- Sits under an M5 bolt in the end of a motor shaft and clamps the pinion in place.
- Pinion face (datum): 14 mm bore, chamfered to 15 mm, with a keyway whose corners lie 9.6 mm from the axis. The face stands 0.5 mm beyond the shaft's end.
- Bolt: 12 mm long, head 8 mm across flats and 3.5 mm high, tightened to about 3 Nm.
- The mating gear overhangs the pinion's face by 0.5 mm, with its tips 11.9 mm from the pinion's axis.
- The housing wall is 8 mm from the pinion's face, and the bolt's head must fit in that space too.
- Turns at 1,370 rpm in gear oil.
- 6,000 a year.

The washer has to bridge the pinion's bore without touching the gear beside it. At 20 mm across it covers the keyway's corners, which reach 19.3 mm, and stays 1.9 mm clear of the gear's tips.

Thickness is limited by the housing: 3.5 mm of washer and 3.5 mm of bolt head leave 1 mm to the wall. The 12 mm bolt still gets 12 - 3.5 - 0.5 = 8 mm of thread in the shaft.

The bolt pulls about 3 / (0.2 x 0.005) = 3,000 N. Carried about 5.3 mm from the head out to the pinion's face, that bends the ring to an average of 3,000 / pi x 5.3 / 29.6 mm³ = 171 MPa, which C45 takes without heat treatment.

The hole is 5.5 mm, to clear the bolt. A plain ring like this is drilled and parted from bar, then tumbled to take off the burrs.

CAD program (build123d, mm):

```python
"""End washer."""

from collections import namedtuple
from build123d import *

Ring = namedtuple("Ring", "bore d w")
END_WASHER = Ring(5.5, 20, 3.5)


def revolved(outline, mode=Mode.ADD):
    """Revolves (diameter, z) or (diameter, z, corner radius) points about z."""
    with BuildPart() as body:
        with BuildSketch(Plane.XZ) as section:
            Polygon(*[(p[0] / 2, p[1]) for p in outline], align=None)
            for d, z, radius in (p for p in outline if len(p) == 3):
                fillet(section.vertices().sort_by_distance((d / 2, z, 0))[0], radius)
        revolve(axis=Axis.Z)
    add(body.part, mode=mode)


def tube(bore, d, start, end, mode=Mode.ADD):
    revolved([(bore, start), (d, start), (d, end), (bore, end)], mode)


ring = END_WASHER

with BuildPart() as part:
    tube(ring.bore, ring.d, 0, ring.w)

result = part.part
```
